The arm of a radial drilling machine is raised by hand through a self-locking worm, and this part lets the operator turn that worm. The worm's shaft ends in an 11.95 mm square, 11.5 mm long, which starts at the face of a 42 mm spacer that turns with it; an M6 thread in the shaft's end takes a screw with an 18 mm washer, and the operator holds a bought revolving handle, 26 mm in diameter, with an M10 stud 11 mm long. Lifting takes an estimated 4.4 N m, friction included, and should ask no more than 30 N of the hand in a shop full of chips and iron dust; 200 are needed a year.

The hand force sets the length. With the handle 175 mm from the shaft, 4.4 N m / 0.175 m = 25 N.

A flat arm is enough, so I laser-cut it from 12 mm S235 plate and paint it. Strength does not set that thickness: through the square hole the section modulus is about 3450 mm³, and 4.4 N m gives 1.3 MPa. The handle does, because its 11 mm stud then finds thread over its whole length and does not stick out behind. The plate also stands 0.5 mm proud of the shaft's square, so the washer clamps the crank against the shoulder behind the square and does not bottom on the shaft's end.

The inner end is 42 mm across, to cover the spacer, and leaves 12.5 mm outside the square's corners. The outer end is 30 mm across, so the 26 mm handle seats fully. Straight sides join the two. The 12 mm square is broached, as a laser's slightly tapered cut would let it rock on the shaft.

CAD program (CadQuery, mm):

```python
"""Crank."""

from math import asin, cos, sin
import cadquery as cq

WORM_SQUARE = 12
CRANK_R = 175
CRANK_T = 12
CRANK_END_RS = (21, 15)


def two_circles(r0, r1, x):
    """The outline drawn tight round a circle at the origin and one at x."""
    lean = asin((r0 - r1) / x)
    ax, ay = r0 * sin(lean), r0 * cos(lean)
    bx, by = x + r1 * sin(lean), r1 * cos(lean)
    return (
        cq.Workplane("XY")
        .moveTo(ax, -ay)
        .threePointArc((-r0, 0), (ax, ay))
        .lineTo(bx, by)
        .threePointArc((x + r1, 0), (bx, -by))
        .close()
    )


crank = (
    two_circles(*CRANK_END_RS, CRANK_R)
    .extrude(CRANK_T)
    .faces(">Z")
    .workplane(origin=(0, 0, 0))
    .rect(WORM_SQUARE, WORM_SQUARE)
    .cutThruAll()
    .pushPoints([(CRANK_R, 0)])
    .hole(10)
)

result = crank
```
